- Closes the open top of a console's upright tube, at eye level of a seated operator.
- Tube: 96 x 25 mm outside with corners of radius 4; 90 x 19 inside with corners of radius 1.
- Two screw heads, 8.5 across, sit on the inside of the front wall with their centres 15 below the tube's end.
- No load but a passing hand; it must not come off by itself.
- Indoors, 0 to 40 °C.
- 120 a year.

At 120 a year a mould for a lid this small is hard to justify, so it is printed in ABS. It lies on its top face, which gives a flat visible side and needs no support.

The lid is 2 thick and repeats the tube's outline, 96 x 25 with radius 4. Below it a hollow plug enters the tube. At 89.7 x 18.7 it has 0.15 of play on each side, enough for a film of glue. Its corners have a radius of 2, so they clear the tube's own radius of 1.

The screw heads begin 10.7 below the tube's end. A plug 9 deep stops 1.7 short of them. Its walls are about 1.85 thick; a solid plug would only take more material and time.

The part in OpenSCAD (millimetres):

```openscad
// Column cap.

$fn = 96;

COLUMN_W = 96;
COLUMN_D = 25;
COLUMN_WALL = 3;
COLUMN_R = 4;
CAP_T = 2;
CAP_PLUG = 9;
CAP_PLAY = 0.3;
eps = 0.01;

wide = COLUMN_W - 2 * COLUMN_WALL;
deep = COLUMN_D - 2 * COLUMN_WALL;

module rounded_rect(wide, high, r) {
    offset(r = r)
        square([wide - 2 * r, high - 2 * r], center = true);
}

module cap() {
    difference() {
        union() {
            linear_extrude(CAP_T)
                rounded_rect(COLUMN_W, COLUMN_D, COLUMN_R);
            translate([0, 0, -CAP_PLUG])
                linear_extrude(CAP_PLUG + eps)
                    rounded_rect(wide - CAP_PLAY, deep - CAP_PLAY, CAP_T);
        }
        translate([0, 0, -CAP_PLUG - eps])
            linear_extrude(CAP_PLUG + eps)
                rounded_rect(wide - 2 * CAP_T, deep - 2 * CAP_T, CAP_T);
    }
}

cap();
```
